Two 24 kg batteries stand side by side in a cleaning machine, 4 mm apart. A flat steel bar, 52 mm wide, runs over the gap and keeps them from jumping on door sills. It must not press steel on their plastic lids.

Take the batteries' tops as zero. The bar's underside lies 7 mm above. Battery heights vary by 2 mm either way, and both batteries must still be held. The pads go at two places along the bar, 266 mm apart, each centred over the gap. The battery poles are well away, 135 mm from the middle. The bay is dry. The bar comes off whenever batteries are changed, and nothing should drop out then. We use 400 a year.

The gap between bar and lids can be anything from 5 to 9 mm, so the pad has to be soft and thicker than the largest gap. I take 10 mm foam. At the nominal gap it is squeezed by 3 mm. With low batteries it still has 1 mm of squeeze, and with high ones 5 mm, half its thickness.

It is 50 mm square. That stays 1 mm inside the bar's edges and puts 23 mm on each battery across the 4 mm gap, so one pad holds both. The corners are rounded by 3 mm so that they peel less easily.

The pads are cut from sheet by laser, without a tool, and glued to the bar, so they come away with it.

The part in build123d (millimetres):

```python
"""Bar pad, drawn unsqueezed. z = 0 is its glued face on the bar's underside, 7 above the batteries' tops; the pad hangs down from there."""

import math
from build123d import *

BAR_PAD = (50, 10)


def outline(points):
    """A face through (x, y) or (x, y, corner radius)."""
    face = Face(Wire.make_polygon([p[:2] for p in points]))
    for x, y, r in (p for p in points if len(p) > 2):
        face = face.fillet_2d(r, [min(face.vertices(), key=lambda v: math.hypot(v.X - x, v.Y - y))])
    return face if face.normal_at().Z > 0 else -face


def oblong(x0, x1, y0, y1, r=0):
    return [(x, y, r)[:3 if r else 2] for x, y in ((x0, y0), (x1, y0), (x1, y1), (x0, y1))]


def plate(points, z0, z1, at=Plane.XY, mode=Mode.ADD):
    """An outline, extruded from z0 to z1 over a plane."""
    extrude(at.offset(z0) * outline(points), amount=z1 - z0, dir=at.z_dir, mode=mode)


def block(x0, x1, y0, y1, z0, z1, r=0, at=Plane.XY, mode=Mode.ADD):
    plate(oblong(x0, x1, y0, y1, r), z0, z1, at, mode)


def pair(v):
    return -v, v


side, thick = BAR_PAD
with BuildPart() as pad:
    block(*pair(side / 2), *pair(side / 2), -thick, 0, 3)

result = pad.part
```
